Radio noise leaks through the gap between a network port's metal tube and the front plate that it passes through. A conductive part on the tube must bridge that gap.

Measured in mm back from the tube's mouth:

- The tube is 14.5 wide and 9.45 high outside, with 0.75 corner radii.
- The plate lies from 2.5 to 3.3. Its opening leaves 0.5 at the sides and below, and about 0.4 above.
- A latch moves in the middle of the tube's underside and needs 6.6 of width clear.
- A circuit board begins at 5.1, only 0.25 below the tube.

The part is fixed to the tube first. The plate then slides on from the mouth end, and must not catch. It sees indoor air up to 70 °C and no load beyond its own contact. The yearly need is 40,000.

I make a comb of 0.05 mm hard phosphor bronze, blanked flat, arched and wrapped on a multi-slide, then nickel plated. At that thickness its tails fit in the 0.25 mm between tube and board.

A band 0.8 mm wide goes round the tube just behind the mouth and stays open for 7.8 mm underneath, which clears the latch. It carries 13 fingers, each 2.25 mm wide: five above, three on each side and two below. Slits of 0.35 mm between neighbours leave little room for leakage.

Each finger climbs to a crest at the plate's mid-thickness, at about 18° above the tube and 22° at its sides and bottom, then falls back to the tube. The plate rides up the slope, and the free tail can slide as the arch flattens.

The upper crests stand 0.49 mm off the tube, which presses on the upper edge. At the sides and bottom that height would stop 0.01 mm short of the plate and leave the gap open, so the crests there stand 0.6 mm off the tube. The plate presses them in by 0.1 mm, and the lower tails still just clear the board, by 0.02 mm. Contact there has to be tested.

The part in CadQuery (millimetres):

```python
"""Cage spring collar; the cage is the tube.

y counts back from the circuit board's front edge, so the tube's mouth is at y = -5.1.
x and z count from the middle of the tube, z upwards.
"""

import math

import cadquery as cq

CAGE_W = 14
CAGE_H = 8.95
CAGE_T = 0.25
CAGE_R = 0.5
CAGE_BEND = CAGE_R + CAGE_T
COLLAR_T, COLLAR_FRONT, COLLAR_BAND, COLLAR_GAP = 0.05, -4.8, 0.8, 7.8
FINGER_W, FINGER_PITCH, FINGER_RISE = 2.25, 2.6, 0.5
TALL_RISE = 0.635  # side and bottom fingers; the crest's bend rounds this down to 0.6 off the tube
T = 0.8
FRONT = -2.6
FRONT_MID = FRONT + T / 2
COLLAR_X, COLLAR_Z = (CAGE_W + COLLAR_T) / 2 + CAGE_T, (CAGE_H + COLLAR_T) / 2 + CAGE_T
COLLAR_LINE = [(-COLLAR_GAP / 2, -COLLAR_Z), (-COLLAR_X, -COLLAR_Z, CAGE_BEND), (-COLLAR_X, COLLAR_Z, CAGE_BEND),
               (COLLAR_X, COLLAR_Z, CAGE_BEND), (COLLAR_X, -COLLAR_Z, CAGE_BEND), (COLLAR_GAP / 2, -COLLAR_Z)]
FINGER_LINE = [(COLLAR_FRONT + COLLAR_BAND, 0), (-3.7, 0, 0.5), (FRONT_MID, FINGER_RISE - COLLAR_T / 2, 1.5), (0.9, 0)]
TALL_LINE = [*FINGER_LINE[:2], (FRONT_MID, TALL_RISE - COLLAR_T / 2, 1.5), FINGER_LINE[3]]


def bent(workplane, line, t):
    """Sheet of thickness t seen edge-on."""
    points = [cq.Vector(p[0], p[1], 0) for p in line]
    runs = [(b - a).normalized() for a, b in zip(points, points[1:])]

    # Ends of the straight runs, each with the direction of its run
    stops = [(points[0], runs[0])]
    for p, corner, a, b in zip(line[1:-1], points[1:-1], runs, runs[1:]):
        setback = (p[2] + t / 2) * math.tan(a.getAngle(b) / 2)
        stops += [(corner - a * setback, a), (corner + b * setback, b)]
    stops.append((points[-1], runs[-1]))

    left = [(p.x - d.y * t / 2, p.y + d.x * t / 2) for p, d in stops]
    right = [(p.x + d.y * t / 2, p.y - d.x * t / 2) for p, d in stops]

    # Up one side and back down the other, straight runs and bends in turn
    outline = workplane.moveTo(*left[0]).lineTo(*left[1])
    for side in (left, right[::-1]):
        if side is not left:
            outline = outline.lineTo(*side[0]).lineTo(*side[1])
        for i in range(2, len(side), 2):
            outline = outline.tangentArcPoint(side[i], relative=False).lineTo(*side[i + 1])
    return outline.close()


finger = bent(cq.Workplane("YZ"), FINGER_LINE, COLLAR_T).extrude(FINGER_W / 2, both=True)
tall_finger = bent(cq.Workplane("YZ"), TALL_LINE, COLLAR_T).extrude(FINGER_W / 2, both=True)

collar = bent(
    cq.Workplane("XZ", origin=(0, COLLAR_FRONT + COLLAR_BAND, 0)), COLLAR_LINE, COLLAR_T
).extrude(COLLAR_BAND)
for turn, out, places in ((0, COLLAR_Z, range(-2, 3)), (90, COLLAR_X, range(-1, 2)), (180, COLLAR_Z, (-2, 2)), (270, COLLAR_X, range(-1, 2))):
    for n in places:
        collar = collar.union(
            (tall_finger if turn else finger).translate((n * FINGER_PITCH, 0, out)).rotate((0, 0, 0), (0, 1, 0), turn)
        )

result = collar
```
